The seat board of a swivel bar stool joins the swivel below to the cushion, arms and back above.

Datum: swivel axis; x to the side, y to the rear, in mm.
- Swivel plate: 195 square, M6 bolts at (±80, ±80) in diagonal slots.
- Two arm posts, 22 × 48 (long in y), at (±194, 82), leaning outward 7.3°. Tenons 18 × 10 × 15, long in y. Two 5 × 70 screws each, 30 apart, along the lean.
- Two back slats, 44 × 22, at (±48, 179), turned 7° to follow the back. Tenons 34 × 10 × 15, long across. One upright 5 × 50 screw each.
- Cushion panel: 4 mm screws at (±145, −45) and (±110, 115); 6 mm air holes 120 from the axis, on both centre lines.
- The base passes 6 mm below. Keep within a 282 mm radius.
- Loads: 1,100 N in the middle; 111 Nm backward from the back.
- Heated rooms; 500 a year.

A beech panel, edge-glued from strips that run from side to side, gives 420 × 410 mm at 22 thick. The width leaves a narrow margin outside the post feet. Front corners of 50 mm radius keep the sweep to 276 mm.

The backward moment bends the board across its grain, its weak way: 111 Nm over the section left at the posts is 3.6 MPa, against 7 to 10 that it bears. The mortises are 15.5 deep and leave 6.5 mm below.

The slats' mortises run nearly along the grain and glue well. The posts' mortises run across it, so their screws carry the load, through slanting holes drilled in a jig.

No screw head may stand proud below, with only 6 mm to the base, so all are sunk 1.5 mm. The T-nuts for the swivel sit in recesses in the top face, under the cushion. Outline, mortises and recesses are routed.

The model, in FreeCAD:

```python
"""Seat board."""

import FreeCAD as App
import Part
from FreeCAD import Vector
from math import atan, degrees, radians, tan

EASE = 2  # radius of eased edges
TENON_T = 10
TENON_L = 15
END_PLAY = 0.5
POST_FOOT_TENON = 18
SLAT_TENON = 34
SCREW_D = 4
SCREW_CLEAR = 4.5
LONG_SCREW_D = 5
LONG_CLEAR = 5.5
SCREW_SUNK, HEAD_ROOM = 1.5, 1  # heads lie under the seat board's face; a counterbore clears a head by so much
SWIVEL_HOLES = 160
NUT_D = 8
NUT_RECESS, NUT_SUNK = 20, 2.5  # in the seat board their flanges lie under its face
SEAT_W, SEAT_T, SEAT_FRONT, SEAT_FRONT_R = 420, 22, -210, 50
SEAT_REAR, SEAT_REAR_R = 200, 120  # the rear edge
VENT_D, VENT_AT = 6, 120  # the cushion breathes beside the swivel's plate, through holes too small for a finger
PAD_SCREWS = (145, -45), (110, 115)  # before and behind the posts, so that the plywood backs the board across its grain
UPRIGHT_H = 212
POST_FOOT = (194, 82)
POST_TOP = (221, 82)
SLAT_FOOT, SLAT_TURN = (48, 179), 7
POST_SCREW_PITCH = 30  # two screws flank the tenon of a post's foot
MORTISE_DEPTH = TENON_L + END_PLAY
BORE_RIM = HEAD_ROOM / tan(radians(118 / 2))  # the point of the counterbore's drill runs out at the head's rim

SCREWS = [(side * x, y) for x, y in PAD_SCREWS for side in (1, -1)]
POST_LEAN = atan((POST_TOP[0] - POST_FOOT[0]) / UPRIGHT_H)


def screw_hole(d, clear, through):
    """The room of a countersunk screw whose head is at the origin, open toward -Z."""
    neck = d - clear / 2
    bore = Part.makeCylinder(d + HEAD_ROOM, 3 * d - BORE_RIM, Vector(0, 0, -3 * d))
    rim = Part.makeCone(d + HEAD_ROOM, d, BORE_RIM, Vector(0, 0, -BORE_RIM))
    head = Part.makeCone(d, clear / 2, neck)
    shank = Part.makeCylinder(clear / 2, through - neck, Vector(0, 0, neck))
    return bore.multiFuse([rim, head, shank])


def mortise(length, x, y, turn):
    """The room of a round-edged tenon, open at the seat board's upper face."""
    r = TENON_T / 2
    s = length / 2 - r
    outline = Part.Wire([
        Part.LineSegment(Vector(-s, -r, 0), Vector(s, -r, 0)).toShape(),
        Part.Arc(Vector(s, -r, 0), Vector(s + r, 0, 0), Vector(s, r, 0)).toShape(),
        Part.LineSegment(Vector(s, r, 0), Vector(-s, r, 0)).toShape(),
        Part.Arc(Vector(-s, r, 0), Vector(-s - r, 0, 0), Vector(-s, -r, 0)).toShape(),
    ])
    room = Part.Face(outline).extrude(Vector(0, 0, MORTISE_DEPTH))
    room.rotate(Vector(0, 0, 0), Vector(0, 0, 1), turn)
    room.translate(Vector(x, y, SEAT_T - MORTISE_DEPTH))
    return room


def upright_edges(shape):
    """The edges that run from the lower face to the upper one."""
    return [e for e in shape.Edges if abs(e.CenterOfMass.z - SEAT_T / 2) < 0.01]


# Cut from edge-glued panel, whose strips run from side to side; drawn as one board
part = Part.makeBox(SEAT_W, SEAT_REAR - SEAT_FRONT, SEAT_T, Vector(-SEAT_W / 2, SEAT_FRONT, 0))
part = part.makeFillet(SEAT_FRONT_R, [e for e in upright_edges(part) if abs(e.CenterOfMass.y - SEAT_FRONT) < 0.01])
part = part.makeFillet(SEAT_REAR_R, [e for e in upright_edges(part) if abs(e.CenterOfMass.y - SEAT_REAR) < 0.01])
part = part.makeFillet(EASE, [e for e in part.Edges if abs(e.CenterOfMass.z - SEAT_T / 2) > SEAT_T / 4])

# Mortises of the posts and slats
mortises = []
for side in (-1, 1):
    mortises.append(mortise(POST_FOOT_TENON, side * POST_FOOT[0], POST_FOOT[1], 90))
    mortises.append(mortise(SLAT_TENON, side * SLAT_FOOT[0], SLAT_FOOT[1], -side * SLAT_TURN))
part = part.cut(mortises)

# Swivel's nuts and vents
holes = []
for x in (-SWIVEL_HOLES / 2, SWIVEL_HOLES / 2):
    for y in (-SWIVEL_HOLES / 2, SWIVEL_HOLES / 2):
        holes.append(Part.makeCylinder(NUT_D / 2, SEAT_T, Vector(x, y, 0)))
        holes.append(Part.makeCylinder(NUT_RECESS / 2, NUT_SUNK, Vector(x, y, SEAT_T - NUT_SUNK)))
for x, y in (VENT_AT, 0), (0, VENT_AT), (-VENT_AT, 0), (0, -VENT_AT):
    holes.append(Part.makeCylinder(VENT_D / 2, SEAT_T, Vector(x, y, 0)))
part = part.cut(holes)

# Pad's screws, from below
sink_r = SCREW_D + SCREW_SUNK
holes = []
for x, y in SCREWS:
    holes.append(Part.makeCylinder(SCREW_CLEAR / 2, SEAT_T, Vector(x, y, 0)))
    holes.append(Part.makeCone(sink_r, 0, sink_r, Vector(x, y, 0)))
part = part.cut(holes)

# Long screws into the uprights; those of the posts lean with them
long_screw = screw_hole(LONG_SCREW_D, LONG_CLEAR, SEAT_T)
post_head_x = POST_FOOT[0] - (SEAT_T - SCREW_SUNK) * tan(POST_LEAN)
for side in (-1, 1):
    leaning = long_screw.rotated(Vector(0, 0, 0), Vector(0, 1, 0), side * degrees(POST_LEAN))
    for way in (-1, 1):
        part = part.cut(leaning.translated(
            Vector(side * post_head_x, POST_FOOT[1] + way * POST_SCREW_PITCH / 2, SCREW_SUNK)))
    part = part.cut(long_screw.translated(Vector(side * SLAT_FOOT[0], SLAT_FOOT[1], SCREW_SUNK)))

result = part
Part.show(result)
```
